Two levers push a robot's bumper out and work its touch switches. One piece carries levers, springs and switches. x counts from the centreline, y from the robot's centre (front negative), z from the mounting bosses' tops.

1. Bosses with 2.9 mm screw pilots: (±13, -110).
2. Levers: 5 mm thick, mid-height z 4.8, bore 5.2 mm, pivots at (±24, -121.5).
3. Springs: 5.4 mm outside, along y at x ±50, z 4.8, rear ends at y -105. Each pushes with up to 1 N.
4. Switches: 12.8 x 6.5 x 5.8 mm, centred at (±35.5, -112.5), undersides at z 2. Their holes are at x ±32.25 and ±38.75, y -111.25.
5. A swivel stem with a 7 mm clip stands at (0, -123) and rises to z 2.8.
6. Free room: forward to a radius of 140, sideways to x ±64, back to y -102, down to z -7.
7. Quantity: 50,000 yearly.

With all these on one plate, their distances come from one mould, and levers and switches can be fitted on the bench. The loads are only about 1 N, so a 2 mm ABS plate, 116 by 23.5 mm, is enough.

The levers turn on 5 mm posts with a 7.5 mm shoulder under each. The posts stand 0.3 mm above the levers, so a screw and washer hold them without clamping. Each spring sits in a pocket 5.8 mm wide, open at the front and top, with a 2 mm wall behind it.

A 1.9 mm peg and one screw locate each switch. The long switch screw needs depth, so its boss hangs 6 mm below the plate, inside the free room.

A 12 mm slot, open to the front, clears the stem and its clip.

Everything stands up or down from the plate, so injection moulding needs no slides.

CAD program (build123d, mm):

```python
"""Bumper bracket. Here the mounting bosses' tops lie at z = 43, so every z is 43 mm more than in the brief."""

import functools
from math import acos, atan2, cos, degrees, dist, radians, sin
from build123d import *

def polar(r, angle, centre=(0, 0)):
    return (centre[0] + r * cos(radians(angle)), centre[1] + r * sin(radians(angle)))


def both(*points):
    """Each point on the left side, then on the right."""
    return [(side * x, y) for x, y in points for side in (1, -1)]


DRAFT = 0.6
THIN = 2
CLEAR = 3.2
SMALL_PILOT = 1.7
SMALL_BOSS = 4.6
SWITCH_SCREW = 1.9
SWITCH_PILOT = 1.5
SIDES = (1, -1)
BRACKET_Z, BRACKET_SCREWS = 43, both((13, -110))
LEVER_AT = (24, -121.5)
LEVER_Z = 47.8
LEVER_T = 5
LEVER_SPRING_X, LEVER_SEAT_Y, BUMP_SWITCH = 50, -105, (35.5, -112.5)  # a switch trips after 1.8 of the bumper's 4 mm
SWITCH_HOLES = both((3.25, 1.25))
CASTER_Y = -123


def discs(d, *at):
    with BuildSketch() as s:
        with Locations(*(at or [(0, 0)])):
            Circle(d / 2)
    return s.sketch


def polygon(points, r=0):
    if sum(a[0] * b[1] - b[0] * a[1] for a, b in zip(points, [*points[1:], points[0]])) < 0:
        points = points[::-1]
    with BuildSketch() as s:
        Polygon(*points, align=None)
        if r:
            fillet(s.vertices(), r)
    return s.sketch


def rect(x0, x1, y0, y1, r=0):
    return polygon([(x0, y0), (x1, y0), (x1, y1), (x0, y1)], r)


def outline(*steps):
    """A closed outline. A step is a corner, or a pair: a point on an arc and the arc's end."""
    edges, here = [], steps[0]
    for step in steps[1:]:
        arc = isinstance(step[0], tuple)
        edges.append(Edge.make_three_point_arc(here, *step) if arc else Edge.make_line(here, step))
        here = step[1] if arc else step
    if dist(here, steps[0]) > 1e-6:
        edges.append(Edge.make_line(here, steps[0]))
    face = Face(Wire(edges))
    return Sketch([face if face.normal_at().Z > 0 else -face])


def belt(*rounds):
    """The taut outline round circles (centre, radius), given anticlockwise."""
    ways = [degrees(atan2(b[1] - a[1], b[0] - a[0]) - acos((ra - rb) / dist(a, b))) for (a, ra), (b, rb) in zip(rounds, [*rounds[1:], rounds[0]])]
    steps = []
    for k, (centre, r) in enumerate(rounds):
        sweep = (ways[k] - ways[k - 1]) % 360
        steps += [polar(r, ways[k - 1], centre), (polar(r, ways[k - 1] + sweep / 2, centre), polar(r, ways[k], centre))]
    return outline(*steps)


def slot(a, b, d):
    return belt((a, d / 2), (b, d / 2))


def faces_of(sketch):
    return [face for part in (sketch if isinstance(sketch, list) else [sketch]) for face in part.faces()]


def drawn(sketch, z0, z1, draft=DRAFT):
    """Prisms from the sketch at z0 that narrow by the draft toward z1."""
    prisms = []
    for face in faces_of(sketch):
        prism = Solid.extrude(face if face.normal_at().Z > 0 else -face, (0, 0, z1 - z0))
        if draft:
            walls = [f for f in prism.faces() if abs(f.normal_at().Z) < 0.5]
            prism = prism.draft(walls, Plane((0, 0, 0), z_dir=(0, 0, z1 - z0)), draft)
        prisms.append(prism.moved(Pos(0, 0, z0)))
    return prisms


def pad(sketch, z0, z1, draft=DRAFT, on=Plane.XY, mode=Mode.ADD):
    add([on.location * prism for prism in drawn(sketch, z0, z1, draft)], mode=mode)


def pocket(sketch, z0, z1, draft=DRAFT, on=Plane.XY):
    pad(sketch, z0, z1, draft, on, Mode.SUBTRACT)


def holes(d, at, z0, z1, on=Plane.XY):
    pocket(discs(d, *at), z0, z1, 0, on)


def pilots(d, at, mouth, floor):
    """Cored holes for tapping screws."""
    pocket(discs(d + 0.06 * (abs(floor - mouth) > 8), *at), mouth, floor, DRAFT * (abs(floor - mouth) > 3))


def piece(make):
    return functools.cache(make)


CASTER_AT = (0, CASTER_Y)
BRACKET_TOP = BRACKET_Z + THIN
LEVER_POST_TOP = LEVER_Z + LEVER_T / 2 + 0.3


def switch_seat(at, top, under, side=1):
    """A peg and a screw boss for a snap switch that lies on a plate."""
    peg, screw = [(at[0] + side * x, at[1] + y) for x, y in SWITCH_HOLES]
    pad(discs(SWITCH_SCREW, peg), top, top + 3, 0)
    pad(discs(SMALL_BOSS, screw), under, under - 6)
    pilots(SWITCH_PILOT, [screw], top, under - 6)


@piece
def make_bumper_bracket():
    pivots = both(LEVER_AT)
    with BuildPart() as p:
        pad(rect(-58, 58, LEVER_AT[1] - 5, LEVER_SEAT_Y + THIN, 2) - slot(CASTER_AT, (0, -140), 12), BRACKET_Z, BRACKET_TOP, 0)
        holes(CLEAR, BRACKET_SCREWS, BRACKET_Z, BRACKET_TOP)
        pad(discs(7.5, *pivots), BRACKET_TOP, LEVER_Z - LEVER_T / 2, 0)
        pad(discs(5, *pivots), BRACKET_TOP, LEVER_POST_TOP)
        pilots(SMALL_PILOT, pivots, LEVER_POST_TOP, BRACKET_Z)
        for s in SIDES:
            x = s * LEVER_SPRING_X
            pad(rect(x - 4.4, x + 4.4, LEVER_SEAT_Y - 5, LEVER_SEAT_Y + THIN) - rect(x - 2.9, x + 2.9, LEVER_SEAT_Y - 6, LEVER_SEAT_Y), BRACKET_TOP, LEVER_Z + 3.2)
            switch_seat((s * BUMP_SWITCH[0], BUMP_SWITCH[1]), BRACKET_TOP, BRACKET_Z, s)
    return p.part


result = make_bumper_bracket()
```
